A fixed camera looks out of a pressure housing through this flat window.

Interfaces, all about one axis:
- Behind it: a metal flange with an 82 mm bore, whose edge is bevelled by 0.5 mm. A face seal, O-ring 90 x 2.5, lies in the flange, in a groove from 90 to 96.8 mm across.
- Round it: a screwed ring with a 108.3 mm recess and an 89 mm opening, whose edge toward the window's rim is bevelled by 1 mm. The ring's depths will be cut to suit the window.

Requirements:
- 3.0 MPa of sea water on the outside, for hours at a time
- Clear, undistorted view over the flange's bore
- No deep pocket in front, where silt and bubbles would collect
- It may be scratched in service, so it should be cheap to replace or polish
- 20 a year

Long hours under load decide the thickness, since acrylic creeps and crazes; I keep its bending stress under 10 MPa. It polishes back to clear after scratches, and at this number I turn each window from cast rod.

The flange supports it at 41.5 mm radius, outside the bevel. For a simply supported disc the stress is 1.26 x 3.0 x (41.5/t)². At 20 mm that is 16 MPa; at 28 mm it is 8.3 MPa, so I take 28.

The full 28 mm spans the whole opening. Outside 88 mm diameter the window steps down to a rim 24 mm thick and 108 mm across, for the ring to hold. The middle thus stands 4 mm forward into the ring's opening and fills the pocket there. Play is 0.3 mm on the rim's diameter and 1 mm on the middle's.

The back is one flat face, for seal and view alike. Small bevels keep the edges from chipping.

The model, in CadQuery:

```python
"""Window."""

import cadquery as cq

RIM_D = 108
DOME_R = 44
WINDOW_T, WINDOW_RIM_T = 28, 24  # 8.3 MPa in the acrylic at 300 m

# The half section as (radius, z), with its chamfers drawn in
WINDOW_SECTION = [
    (0, 0),
    (RIM_D / 2 - 0.4, 0),
    (RIM_D / 2, 0.4),
    (RIM_D / 2, WINDOW_RIM_T - 0.4),
    (RIM_D / 2 - 0.4, WINDOW_RIM_T),
    (DOME_R + 1, WINDOW_RIM_T),
    (DOME_R, WINDOW_RIM_T + 1),
    (DOME_R, WINDOW_T - 1),
    (DOME_R - 1, WINDOW_T),
    (0, WINDOW_T),
]

window = cq.Workplane("XZ").polyline(WINDOW_SECTION).close().revolve(360, (0, 0, 0), (0, 1, 0))

result = window
```
